Job: hold the top of a guide rod on a 3D printer's right-hand upright, and stop the gantry at the end of its lift. Datum: the leadscrew's axis, level with the upright's top edge; x outward, y to the rear, z up.

- Upright: 6 mm aluminium, front face at y = 29.3, M3 threads at x = ±10, z = -9.
- Guide rod: 8 mm, at x = 17, y = 0, top end at z = -1. It must not rise.
- Leadscrew: 8 mm, top end at z = -4. It turns and may wobble, so nothing may touch it.
- Gantry block: its flat top reaches back to y = 23.5 and must stop at z = -13. A nut and screw heads stand 6.5 above that top, within 12.5 of the leadscrew's axis.
- Print head's carriage: rides along the gantry and comes as near as x = -11.5. With the gantry at its stop, the carriage's rear part, from y = 15.4 to 25, reaches up to z = -13.5 there, and the part from y = 5 to 15 up to z = -4, from where it slopes up at 45° to z = 5 at x = -20.5. Left of x = -19 the rest of the head stands higher too.
- The gantry may be driven against the stop with 80 N.

One per machine, 60,000 a year.

Rod and stop want different heights, so the bracket is stepped. A 5 mm plate at the top reaches forward to the rod. Behind it, an 8 mm thick block against the upright goes down to z = -13 and meets the gantry.

The stop overlaps the gantry block by only 2.2 mm, close to the upright. The 80 N therefore acts on a lever of about 7 mm, and each M3 screw sees about 31 N of tension. A thinner tongue continues to z = -16 and passes 2.2 mm behind the gantry block. The head's carriage passes closer: 0.7 mm in front of the tongue and 0.5 mm under the stop. The plate's left side is cut back to clear it by 3 mm.

The rod enters an 8.1 hole, 5 deep, under a 1 mm roof that keeps it down. The boss round this hole ends at z = -6, half a millimetre above the highest screw head. The leadscrew's end runs in an 11 mm recess, with 1.5 mm free all round.

PETG is enough for these loads. The piece is printed on its flat top, without supports. A six-sided window and one side rib complete it.

CAD program (CadQuery, mm):

```python
"""Z top right."""

import math
import cadquery as cq

M3_CLEAR = 3.4
M3_HEAD = 6.2
ROD_D = 8
SCREW_D = 8
Z_ROD_Y = -29.3
ROD_TO_SCREW = 17
Z_TOP_HOLES, Z_TOP_T, Z_TOP_STOP = [(-10, -9), (10, -9)], 5, 13
Z_SEAT = 4.6  # plastic under the heads of the bracket screws


def make_z_top_right():
    """Origin over the leadscrew, level with the upright's top edge."""
    back = -Z_ROD_Y

    plate = (
        cq.Workplane("XY")
        .polyline([
            (-20, back), (19, back), (25, back - 6), (25, -4), (20, -9), (-4, -9), (-8.5, -4.5),
            (-8.5, 6), (-1.5, 10), (-1.5, 18), (-7, back - 8), (-14, back - 8), (-20, back - 2),
        ])
        .close()
        .extrude(-Z_TOP_T)
    )
    stop = (
        cq.Workplane("XY", origin=(0, 0, -Z_TOP_STOP))
        .polyline([(-20, back), (19, back), (25, back - 6), (25, back - 8), (-14, back - 8), (-20, back - 2)])
        .close()
        .extrude(Z_TOP_STOP - Z_TOP_T)
    )
    tongue = cq.Workplane("XY").box(34, 3.6, 16 - Z_TOP_STOP, centered=False).translate((-17, back - 3.6, -16))
    rib = (
        cq.Workplane("YZ", origin=(21.5, 0, 0))
        .polyline([(back - 8, -Z_TOP_T), (back - 8, -12), (back - 26, -Z_TOP_T)])
        .close()
        .extrude(3.5)
    )
    boss = cq.Workplane("XY", origin=(ROD_TO_SCREW, 0, -6)).circle(13 / 2).extrude(6 - Z_TOP_T)
    part = plate.union(stop).union(tongue).union(rib).union(boss)

    window = (
        cq.Workplane("XY")
        .transformed(offset=(10, 12.5, 0), rotate=(0, 0, 30))
        .polygon(6, 13.5 / math.cos(math.radians(30)))
        .extrude(-Z_TOP_T)
    )
    screw_room = cq.Workplane("XY", origin=(0, 0, -Z_TOP_T)).circle((SCREW_D + 3) / 2).extrude(Z_TOP_T - 2)
    part = part.cut(window).cut(screw_room)

    # blind rod bore from below, with a 0.5 lead-in
    rod_mouth = cq.Plane(origin=(ROD_TO_SCREW, 0, -6), xDir=(1, 0, 0), normal=(0, 0, -1))
    part = part.copyWorkplane(cq.Workplane(rod_mouth)).cskHole(ROD_D + 0.1, ROD_D + 1.1, 90, depth=5)

    # M3 clearance under each head, and a counterbore above it
    return (
        part.copyWorkplane(cq.Workplane("XZ", origin=(0, back - 8, 0)))
        .pushPoints(Z_TOP_HOLES)
        .cboreHole(M3_CLEAR, M3_HEAD, 8 - Z_SEAT)
    )


result = make_z_top_right()
```
